A machine's operator console rolls on four castors: a column with desk and monitor, 60 kg in all and 1.4 m high. Its track is narrow, so it tips easily, and every kilogram near the floor helps. Design the lengthways member that carries the two castors of one side.

Measured from the column's axis, positive to the rear:
- Castors at -395 and +130. Each has an M8 stem, 12 mm long, and a collar 30 mm across that bears against the member from below.
- Two cross bars, 30 mm square, butt against its inner face at -370 and 0, level with it.

The member's underside is 70 mm over the floor; a shoe must still fit over it, so keep its top under 110 mm. The console is pushed over cable ducts and door sills. Needed: 600 a year.

Weight is welcome here, so the member is solid: 30 mm square S235 bar, 565 mm long, 4.0 kg. A 30 x 30 x 3 tube would weigh 1.4 kg and need inserts for the castors.

Thirty millimetres matches the castor's collar, which then bears on its full width, and lies flush with the cross bars for welding. The top comes to 100 mm over the floor.

Half the console's weight in the middle between the castors gives 295 N x 525 mm / 4 = 39 N m. With a section modulus of 4500 mm³ that is 9 MPa, so a bump over a sill does no harm.

The bar is sawn, then drilled and tapped M8 from below at both ends, 20 mm in. The thread is 15 mm deep and the drill 18, so the 12 mm stem seats on its collar before it runs out of thread. The hole stays blind and the top stays clean. After welding it is powder-coated.

The model, in CadQuery:

```python
"""Base side, along X with +X to the rear. The origin is the bar's own middle, 132.5 mm in front of the column's axis and 85 mm over the floor."""

import cadquery as cq


def about(centre, size):
    """A span about a centre."""
    return centre - size / 2, centre + size / 2


PITCH = {3: 0.5, 4: 0.7, 5: 0.8, 6: 1, 8: 1.25, 10: 1.5, 12: 1.75, 20: 2.5}


def core(d, pitch=None):
    """The tap drill of a thread."""
    return round(d - (pitch or PITCH[d]) + 0.01, 1)


BASE_BAR = (30, 30)
BASE_Y = (-415, 150)
CASTOR_IN = 20
CASTOR_STEM = (8, 12)
CASTOR_X = about(0, BASE_Y[1] - BASE_Y[0] - 2 * CASTOR_IN)


def make_base_side():
    thread, stem = CASTOR_STEM
    spots = [(x, 0) for x in CASTOR_X]
    return (
        cq.Workplane("XY")
        .box(BASE_Y[1] - BASE_Y[0], *BASE_BAR)
        .faces("<Z")
        .workplane(origin=(0, 0, 0))
        .pushPoints(spots)
        .hole(thread, stem + 3)
        .faces("<Z")
        .workplane(origin=(0, 0, 0))
        .pushPoints(spots)
        .hole(core(thread), stem + 6)
    )


result = make_base_side()
```
